The back of a toy finger's middle segment is open, and a rubber band shows inside. Close it with something light and coloured that a child can fit and remove by hand.

Datum: the segment's rear joint, with t forward and w across from the centre line. Two side walls, each 2 mm thick and centred at w ±6.25, offer a flat edge from t -14 to 24, then slope away. Each wall has a stud, 5 mm wide, at t -6. The studs leave 0.5 mm for this part, under a stretched ring that crosses both.

The covers of the neighbouring segments end at t -16 and begin at t 32 with the finger straight. The next finger is at least 30 mm away, centre to centre. The part carries no load but handling. 80,000 a year.

The studs leave 0.5 mm, so the cover is 0.5 mm PET film, coloured right through, so it needs no paint. A steel-rule die cuts outline and slots in one stroke.

Two slots, 5.3 x 2.6 mm at w ±6.25, drop over the studs. The ring does the holding and the film must come off easily, so they need clearance. Slots of exactly the studs' size, 5 x 2 mm, would have none: the walls are plywood, which can run 0.2 mm over its 2 mm and would then jam. The gap between the walls is fixed, so a thick wall grows outward, to w 7.45. Slots 2.3 mm wide would reach only w 7.4; at 2.6 mm they reach w 7.55. With both studs near the rear end, the front lies free on the walls' flat edges.

The film runs from about t -14 to 27, which leaves about 2 mm to the cover behind and 5 mm to the one in front. It is 19.5 mm wide at the studs, so 2.2 mm of film is left outside each slot. Ahead of them it narrows to a waist of about 14.5 mm, still as wide as the walls, then widens again and tapers to the front. The outer corners at the rear are rounded. So are the two at t 14, where the film widens again, to a radius of 1 mm: left sharp, they would be points of about 76° that can scratch a child's fingers.

CAD program (build123d, mm):

```python
"""Middle cover."""

from math import radians, sin, tan
from build123d import *

MID = 2
FILM = 0.5
NIP = 0.1  # a fixed slot is this much under its tab
PLAY = 0.3  # in a slot that only locates
STUD = 5
INNER = 10.5  # between the side walls (cheeks)
CHEEK_W = (INNER + MID) / 2
COVER_W = 19.5
MIDDLE_COVER_AT = -6


def mirrored(half, about="x"):
    """The whole outline from the half on one side of the x or y axis."""
    flip = (1, -1) if about == "x" else (-1, 1)
    return [*half, *((p[0] * flip[0], p[1] * flip[1], *p[2:]) for p in reversed(half))]


def outline(corners, mode=Mode.ADD):
    """Adds the face within corners to the sketch; a corner (x, y, r) is rounded."""
    points = [Vector(c[0], c[1]) for c in corners]
    rounds = []
    for i, (corner, here) in enumerate(zip(corners, points)):
        if len(corner) == 2:
            rounds.append([here])
            continue
        back, ahead = (points[i - 1] - here).normalized(), (points[(i + 1) % len(points)] - here).normalized()
        half = radians(back.get_angle(ahead)) / 2
        leg, rise = corner[2] / tan(half), corner[2] / sin(half) - corner[2]
        rounds.append([here + back * leg, here + (back + ahead).normalized() * rise, here + ahead * leg])
    edges = []
    for this, following in zip(rounds, rounds[1:] + rounds[:1]):
        if len(this) == 3:
            edges.append(Edge.make_three_point_arc(*this))
        if (following[0] - this[-1]).length > 1e-6:
            edges.append(Edge.make_line(this[-1], following[0]))
    face = Face(Wire(edges))
    add(face if face.normal_at().Z > 0 else -face, mode=mode)


def slot(at, length, width, angle=0, fit=-NIP):
    """Cuts the slot for a tab."""
    with Locations(at[:2]):
        Rectangle(length + fit, width + fit, rotation=angle, mode=Mode.SUBTRACT)


def back_cover(half, at):
    with BuildPart() as part:
        with BuildSketch():
            outline(mirrored(half))
            for w in (-CHEEK_W, CHEEK_W):
                slot((at, w), STUD + PLAY, MID + 2 * PLAY, fit=0)  # a cheek that is too thick grows outward only
        extrude(amount=FILM / 2, both=True)
    return part.part


side = -COVER_W / 2

result = back_cover([(-13, -3), (-14.5, side, 1.5), (0, side, 1), (2, -7.8), (14, -7.2), (14, side, 1), (19, -8.5), (27, -3, 2)], MIDDLE_COVER_AT)
```
